- Seats the rear of a round cargo tube under a drone, and stops the tube sliding lengthwise.
- Datum: axis of the tube, which is 100 mm in diameter. The mounting plate is 40 mm wide and its underside is 91 mm above; two M3 screws come down through it, 15 mm either side of centre.
- A peg stands on the tube's crown: foot 7 mm across, 6 mm across from 1 to 4 mm up, then a cone to 1 mm across at 10 mm.
- The latch beside it has 1.2 mm of lengthwise play; the peg must bear first.
- The tube is offered up by eye, up to 3.5 mm or 5° out.
- Two sponge pads, 8 x 12 x 3 mm, press on the tube 25° either side of the crown, squeezed by 0.8 mm.
- Loads: 90 N along the tube at the peg; 37 N upward from the tube.
- With the tube gone, the drone lands on this piece, on a soft mat.
- Outdoors, -5 to +35 °C; 50 a year.

The peg's 90 N bends the saddle about its foot, 38 mm higher. The foot is 58 mm wide and 10 mm thick, but the plate backs only 40 mm of that width, less two 4 mm holes for threaded inserts, so 3,400 N mm on 533 mm³ gives about 6.4 MPa. Printed lying flat in PETG, the layers run from tip to foot and aren't pulled apart by that bending.

The socket is 6.4 mm across. Its 0.4 mm of play is a third of the latch's, so the peg bears first. An oval funnel, about 8 mm along the tube, 11.5 mm across and 1.5 mm deep, catches a badly offered tube. Beside the bore, where the peg bears, 1.8 mm of wall remains; at the funnel's mouth it is 1 mm.

The seat's radius is 50.5 mm, with two slots that set the pads' free faces 0.8 mm inside the tube's surface. The legs reach down to 18 mm above the axis, and their chamfered tips lead the tube in. An 18 mm hole pierces the neck.

The part in FreeCAD (millimetres):

```python
"""Rear saddle, with a funnelled socket for the tube's peg."""

import math

import FreeCAD as App
import Part
from FreeCAD import Vector

BUMPER_W = 128
TUBE_Z = BUMPER_W / 2
TUBE_D = 100
PEG = (6, 10)
PEG_LAND = 4
PEG_TIP_D = 1
RELEASE_Z = 155  # underside of the mounting plate; this and TUBE_Z are heights above the ground
SADDLE_T = 10
SADDLE_NECK_W = 58
SADDLE_SHOULDER = 64  # heights are from the tube's axis
SADDLE_FLANK = (45.5, 48)
SADDLE_TIP = (55, 18)
SADDLE_SEAT_R = 50.5
SADDLE_PAD = (8, 12, 3)  # sponge; the two press with about 10 N and take up the latch's scatter
SADDLE_PAD_ANGLE = 25
SADDLE_PAD_R = TUBE_D / 2 - 0.8  # their faces when free
SADDLE_HOLE_D = 18
SADDLE_HOLE_Z = 71.5
SADDLE_SCREW_Y = 15
PEG_PLAY = 0.4  # a third of the latch's play, so that the peg is first to take the loads along the tube
PEG_FUNNEL = (8.6, 12, 2)  # along and across the tube, and depth; with the peg's cone it catches 3.5 along and 5 degrees of roll
PEG_HEADROOM = 0.8
SADDLE_H = RELEASE_Z - TUBE_Z
INSERT_D = 4  # M3 heat-set insert
INSERT_L = 6


def make_saddle():
    """About the tube's axis, which is x."""
    tip_y, tip_z = SADDLE_TIP
    flank_y, flank_z = SADDLE_FLANK
    neck = SADDLE_NECK_W / 2
    seat_y = math.sqrt(SADDLE_SEAT_R**2 - tip_z**2)
    back = -SADDLE_T / 2

    def point(y, z):
        return Vector(back, y, z)

    edges = Part.makePolygon([
        point(-neck, SADDLE_SHOULDER),
        point(-neck, SADDLE_H),
        point(neck, SADDLE_H),
        point(neck, SADDLE_SHOULDER),
    ]).Edges
    edges += [
        Part.Arc(point(neck, SADDLE_SHOULDER), point(flank_y, flank_z), point(tip_y, tip_z)).toShape(),
        Part.LineSegment(point(tip_y, tip_z), point(seat_y, tip_z)).toShape(),
        Part.Arc(point(seat_y, tip_z), point(0, SADDLE_SEAT_R), point(-seat_y, tip_z)).toShape(),
        Part.LineSegment(point(-seat_y, tip_z), point(-tip_y, tip_z)).toShape(),
        Part.Arc(point(-tip_y, tip_z), point(-flank_y, flank_z), point(-neck, SADDLE_SHOULDER)).toShape(),
    ]
    saddle = Part.Face(Part.Wire(edges)).extrude(Vector(SADDLE_T, 0, 0))

    pad_w = SADDLE_PAD[1] + 0.4
    pad = Part.makeBox(SADDLE_T, pad_w, SADDLE_PAD_R + SADDLE_PAD[2], Vector(back, -pad_w / 2, 0))
    for side in (1, -1):
        saddle = saddle.cut(pad.rotated(Vector(0, 0, 0), Vector(1, 0, 0), side * SADDLE_PAD_ANGLE))  # seats of the pads
    saddle = saddle.cut(Part.makeCylinder(SADDLE_HOLE_D / 2, SADDLE_T, point(0, SADDLE_HOLE_Z), Vector(1, 0, 0)))

    tips = [e for e in saddle.Edges if e.BoundBox.ZMax < tip_z + 0.1 and e.BoundBox.XLength > SADDLE_T / 2]
    saddle = saddle.makeChamfer(1, tips)  # leads the tube in

    for y in (SADDLE_SCREW_Y, -SADDLE_SCREW_Y):
        saddle = saddle.cut(Part.makeCylinder(INSERT_D / 2, INSERT_L + 1.5, Vector(0, y, SADDLE_H), Vector(0, 0, -1)))
    return saddle


bore, (along, across, depth), crown = PEG[0] + PEG_PLAY, PEG_FUNNEL, TUBE_D / 2
land, tip = crown + PEG_LAND + PEG_HEADROOM, crown + PEG[1] + PEG_HEADROOM

socket = Part.Face(Part.makePolygon([
    Vector(0, 0, crown),
    Vector(bore / 2, 0, crown),
    Vector(bore / 2, 0, land),
    Vector((PEG_TIP_D + PEG_PLAY) / 2, 0, tip),
    Vector(0, 0, tip),
    Vector(0, 0, crown),
])).revolve(Vector(0, 0, 0), Vector(0, 0, 1), 360)

mouth = Part.Ellipse(Vector(0, across / 2, crown), Vector(-along / 2, 0, crown), Vector(0, 0, crown))
throat = Part.Circle(Vector(0, 0, crown + depth), Vector(0, 0, 1), bore / 2 - 0.1)
funnel = Part.makeLoft([Part.Wire(mouth.toShape()), Part.Wire(throat.toShape())], True)

result = make_saddle().cut(socket).cut(funnel)
Part.show(result)
```
